Design the heat-spreading base for a drone's speed controller, mounted on top of an arm in the rotor's downwash. The datum is the motor's axis, with distances taken along the arm toward the hub. The controller is a potted block, 77 × 40 mm, lying from 68 to 145 mm, and gives off roughly 20 W in hover. The supports below are level, 32 mm wide, and take M3 screws at 61 and 152 mm, 11 mm either side of the centre line. Between them runs a 35 mm tube whose axis is 24 mm below the supports' top. Cables rise from it at 133 mm through a 20 mm rubber sleeve, into a bay 26 mm wide that is cut right through the controller from 116 mm to its hub end. The motor's body reaches out to 51 mm. A rain cover goes over the controller and shares the screws. The yearly need is 1,800.

The heat has to pass from the controller's flat underside into moving air, so the base is a plate with fins below. Plate and fins are the same all along the arm, which suits an extrusion: 1,800 a year repay the die, and 6063 extrudes well in thin fins and conducts heat well. Each piece is sawn off and drilled in one jig.

The plate is 48 × 113 mm and 3 thick. It starts 53 mm from the axis, 2 clear of the motor, and leaves a rim round the controller for the cover.

Two fins hang on each side, 9 and 11 mm deep and about 1.6 thick. They add some 9,000 mm² to the plate's 5,400 mm² underside. The inner pair begins 17 mm from the centre line, so it passes the 32 mm supports with 1 mm to spare. Four 3.4 mm holes take the screws, and one of 20 mm takes the sleeve. The controller's temperature still has to be tested.

CAD program (build123d, mm):

```python
"""Controller tray.

x = 0 is on the motor's axis and x runs outward, so distances toward the hub are negative. z = 0 is on the tube's axis, and z is up.
"""

from collections import namedtuple
from build123d import *

DOWN = (0, 0, -1)
SIDES = (1, -1)
STANDING = (Align.CENTER, Align.CENTER, Align.MIN)
PITCH = {3: 0.5, 4: 0.7, 5: 0.8, 6: 1.0}
CLEAR = {3: 3.4, 4: 4.5, 5: 5.5}
SINK_D = 6.8  # takes the head of ISO 10642 M3
Drilled = namedtuple("Drilled", "at along d depth kind", defaults=["plain"])  # kind: plain, sink, ream, tap, blind tap
PAD_Z = 24
TRAY_START, TRAY_END, TRAY_W, TRAY_T = -166, -53, 48, 3
TRAY_FINS = [(22.3, 24, 13), (17, 18.6, 15)]  # from y, to y, down to z
BAND_X = -152
COVER_SCREW_X = -61
COVER_SCREW_Y = 11
COVER_Z = PAD_Z + TRAY_T
FEED_X = -133
FEED_D = 20


def toward(at, way):
    """A place whose z points along way."""
    return Plane(origin=tuple(at), z_dir=tuple(way)).location


def drill(holes):
    """The holes as a solid, to be cut from the piece being built. A blind thread's core runs on for three pitches."""
    with BuildPart(mode=Mode.PRIVATE) as tools:
        for hole in holes:
            with Locations(toward(hole.at, hole.along)):
                Cylinder(hole.d / 2, hole.depth, align=STANDING)
                if hole.kind == "blind tap":
                    Cylinder((hole.d - PITCH[hole.d]) / 2, hole.depth + 3 * PITCH[hole.d], align=STANDING)
                if hole.kind == "sink":
                    Cone(SINK_D / 2, hole.d / 2, (SINK_D - hole.d) / 2, align=STANDING)
    return tools.part


COVER_SCREWS = [(x, s * COVER_SCREW_Y) for x in (COVER_SCREW_X, BAND_X) for s in SIDES]
TRAY_HOLES = [*[Drilled((*p, COVER_Z), DOWN, CLEAR[3], TRAY_T) for p in COVER_SCREWS], Drilled((FEED_X, 0, COVER_Z), DOWN, FEED_D, TRAY_T)]


def tray_section():
    with BuildSketch(Plane.YZ.offset(TRAY_START)) as section:
        with Locations((0, PAD_Z + TRAY_T / 2)):
            Rectangle(TRAY_W, TRAY_T)
        for inner, outer, tip in TRAY_FINS:
            with Locations(*[(s * (inner + outer) / 2, tip) for s in SIDES]):
                RectangleRounded(outer - inner, PAD_Z + 1 - tip, 0.6, align=(Align.CENTER, Align.MIN))
    return section.sketch


with BuildPart() as tray:
    extrude(tray_section(), amount=TRAY_END - TRAY_START)
    add(drill(TRAY_HOLES), mode=Mode.SUBTRACT)

result = tray.part
```
